- Hollow fitting that holds a soft suction cup under a frame node and passes the air. The cup is pushed on and pulled off by hand.
- Datum: the node's underside, z = 0, z up.
- Node: G1/8 female thread up to z = 8, in plastic. At its mouth is a recess 12.4 mm across and 1.15 deep with an O-ring 9.5 × 1.5, which the fitting must cover and press.
- Cup: its top is at z = -6. It has a hole of 7.7 mm, 5 mm long, which opens below into a hollow 11.2 mm across. Fully pressed, the carton comes up to z = -15.
- Pull: up to 79 N on one cup.
- Must be tightened with a spanner. Dust and disinfectant.
- 6,000 a year.

The O-ring's recess is 12.4 mm across, so the face above the cup must be wider, and a spanner has to hold it. Hexagon bar of 14.3 mm (9/16 in) does both: it covers the recess by 0.95 mm at the flats. Turned from that bar in 6061-T6, the fitting needs no milling, and it is light.

The hexagon is 6 mm high and fills the gap between node and cup. Above it stands 8 mm of G1/8 thread, with a relief 1.5 mm wide at its foot so that the hexagon seats flat.

Below, an 8 mm stem stretches the cup's 7.7 mm hole slightly and seals in it. An 11 mm barb catches under the cup's ledge; its tapered tip lets the cup be pushed on. The barb ends at z = -14, 1 mm clear of the carton.

A 4.5 mm bore runs right through. The stem keeps 34 mm² of metal, so 79 N gives 2.3 MPa. The aluminium is left bare, so the disinfectant has to be tested on it.

The model, in build123d:

```python
"""Cup nipple. Here z = 0 is the hexagon's underside, 6 mm below the node's underside; z up."""

import math
from build123d import *

G18 = 9.728
HEX_AF, HEX_H = 9 / 16 * 25.4, 6  # stock hexagon bar
STEM_D, STEM_L, BARB_D, BARB_L, NIPPLE_BORE, NIPPLE_THREAD, NIPPLE_RELIEF_D, NIPPLE_RELIEF_W = 8, 5, 11, 3, 4.5, 8, 8.4, 1.5


def land(r, z0, z1, c0=0.0, c1=0.0):
    """One diameter from z0 to z1, with a chamfer at either end; in a bore the chamfers are negative."""
    return [*([(r - c0, z0)] if c0 else []), (r, z0 + abs(c0)), (r, z1 - abs(c1)), *([(r - c1, z1)] if c1 else [])]


HEX_R = HEX_AF / 2 / math.cos(math.radians(30))
NIPPLE_OUT = ([(STEM_D / 2 - 0.4, -STEM_L - BARB_L), (BARB_D / 2, -STEM_L - 0.8), (BARB_D / 2, -STEM_L), (BARB_D / 2, 0)]
              + [(HEX_AF / 2, 0), (HEX_R + 0.1, 0.7), (HEX_R + 0.1, HEX_H - 0.7), (HEX_AF / 2, HEX_H)] + land(G18 / 2, HEX_H, HEX_H + NIPPLE_THREAD, 0, 0.7))
NIPPLE_GROOVES = [(STEM_D, -STEM_L, 0), (NIPPLE_RELIEF_D, HEX_H, HEX_H + NIPPLE_RELIEF_W)]


def half_section(outside, inside=None):
    with BuildSketch(Plane.XZ) as section:
        Polygon(*outside, *(inside[::-1] if inside else [(0, outside[-1][1]), (0, outside[0][1])]), align=None)
    return section.sketch


def groove_section(d, z0, z1, to_d=100):
    return half_section([(max(d, to_d) / 2, z0), (max(d, to_d) / 2, z1)], [(min(d, to_d) / 2, z0), (min(d, to_d) / 2, z1)])


with BuildPart() as nipple:
    revolve(half_section(NIPPLE_OUT, land(NIPPLE_BORE / 2, NIPPLE_OUT[0][1], NIPPLE_OUT[-1][1])))
    for groove in NIPPLE_GROOVES:
        revolve(groove_section(*groove), mode=Mode.SUBTRACT)
    with BuildSketch():
        RegularPolygon(HEX_AF / 2, 6, major_radius=False)
    extrude(amount=3 * HEX_H, both=True, mode=Mode.INTERSECT)

result = nipple.part
```
